A power cable, 40 to 65 mm thick, rises from the floor into a switchgear cell. This part spans the cell low down and holds the cable's weight, 100 N, through a strap.

Positions: x from the centreline, y back from the cell's front, z from the floor.

- Side bases: each has a flat top flange at z 120, x 468 to 498, to carry the part, with 9 mm bolt holes at x 482, y 775 and 845. Their feet, 2 mm thick, reach in along the floor to x 432.
- Strap: clamps the cable against an upright face at y 750. Its two M8 bolts enter from the front at x ±62, z 92, and pull forward with about 80 N each. Nobody can hold a nut behind. Allow for more straps alongside.
- Floor anchors: at x ±452, y 710, reached from above. Stay behind y 730.
- Rear frame: stay in front of y 940.

Dry, unheated room; 600 a year.

The cable needs an upright face, and the side bases offer a level one, so the rail is an angle in essence: a 120 mm deep shelf with a 60 mm face folded down in front. It is turret punched and folded from 2 mm galvanised DX51D.

The shelf's ends run out as flat ears onto the base flanges, with two 9 mm bolt holes each. The folded body stops at x ±450, which lets it drop between those flanges. Below the face the sheet steps back 24 mm and goes down to z 3, 1 mm above the bases' feet.

Hexagonal holes at x ±62 hold M8 rivet nuts, so the strap is tightened from the front alone. Three slots, 96 x 9 mm, take other straps, though only narrower ones fit beside this one. These need M8 hammer-head bolts with square necks, whose 8 mm wide heads pass through the slot from the front and lie across it after a quarter turn. The neck, drawn back into the slot, keeps the bolt from turning with its nut.

With 100 N at mid-span the moment is 100 x 964 / 4 = 24,100 N·mm. The slotted face alone has about 1,200 mm³ and sees 20 N/mm².

CAD program (OpenSCAD, mm):

```openscad
// Cable rail. x runs from the cell's centreline and z from the floor;
// y = 0 is the upright face, 750 behind the cell's front.

$fn = 96;

WIDTH = 1000;
HALF = WIDTH / 2;
T = 2;
BEND_R = 2;
SEAM = 0.5;  // half the gap above the bases' feet
EAR = BEND_R + T + 1;  // a flat ear or a relief keeps this far from the outside of a bend
M8_HOLE = 9;
SIDES = [-1, 1];
LIP = 32;
LIP_X = HALF - LIP / 2;
RIVET_NUT_HOLE = 11;
BASE_H = 120;
CABLE_X = 450;
CABLE_TOP = 120;
CABLE_FACE = 60;
CABLE_STEP = 24;
CABLE_BOLT_X = LIP_X - T;
CABLE_BOLT_Y = [25, 95];
CABLE_SLOT_Z = 92;
CABLE_SLOT = 96;
CABLE_SLOT_PITCH = 168;
STRAP_BOLT_X = 62;

top = BASE_H + T;
step = top - CABLE_FACE;
eps = 0.01;

function unit(v) = v / norm(v);
function left(v) = [-v.y, v.x];

// Points of the arc that rounds corner p with radius r
function rounded(before, p, after, r) =
    let (
        a = unit(p - before),
        b = unit(after - p),
        turn = atan2(cross(a, b), a * b),
        start = p - a * r * tan(abs(turn) / 2),
        centre = start + left(a) * r * sign(turn),
        spoke = start - centre,
        n = ceil($fn * abs(turn) / 360)
    )
    [for (k = [0:n]) centre + spoke * cos(turn * k / n) + left(spoke) * sin(turn * k / n)];

// Section of a folded sheet, t thick with inside radius r: the metal lies left of the path.
module folded(near, t = T, r = BEND_R) {
    last = len(near) - 1;
    lefts = [for (i = [0:last - 1]) left(unit(near[i + 1] - near[i]))];
    far = [for (i = [0:last])
        let (a = lefts[max(i - 1, 0)], b = lefts[min(i, last - 1)])
        near[i] + (a + b) * t / (1 + a * b)];
    radii = [for (i = [1:last - 1]) cross(lefts[i - 1], lefts[i]) > 0 ? r + t : r];

    polygon([
        near[0],
        for (i = [1:last - 1])
            each rounded(near[i - 1], near[i], near[i + 1], radii[i - 1]),
        near[last],
        far[last],
        for (i = [last - 1:-1:1])
            each rounded(far[i + 1], far[i], far[i - 1], 2 * r + t - radii[i - 1]),
        far[0]
    ]);
}

module slot(length, d) {
    hull()
        for (s = SIDES)
            translate([s * (length - d) / 2, 0])
                circle(d = d);
}

difference() {
    union() {
        rotate([90, 0, 90])
            linear_extrude(2 * CABLE_X, center = true)
                folded([
                    [CABLE_TOP, top - 20], [CABLE_TOP, top], [0, top],
                    [0, step], [CABLE_STEP, step], [CABLE_STEP, T + 2 * SEAM]
                ]);

        // ears on the side bases
        translate([T - HALF, EAR, BASE_H])
            cube([WIDTH - 2 * T, CABLE_TOP - 2 * EAR, T]);
    }

    for (s = SIDES, y = CABLE_BOLT_Y)
        translate([s * CABLE_BOLT_X, y, top])
            cylinder(d = M8_HOLE, h = 4 * T, center = true);

    translate([0, T + eps, CABLE_SLOT_Z])
        rotate([90, 0, 0])
            linear_extrude(T + 2 * eps) {
                for (i = [-1:1])
                    translate([i * CABLE_SLOT_PITCH, 0])
                        slot(CABLE_SLOT, M8_HOLE);
                for (s = SIDES)
                    translate([s * STRAP_BOLT_X, 0])
                        circle(r = RIVET_NUT_HOLE / 2 / cos(30), $fn = 6);
            }
}
```
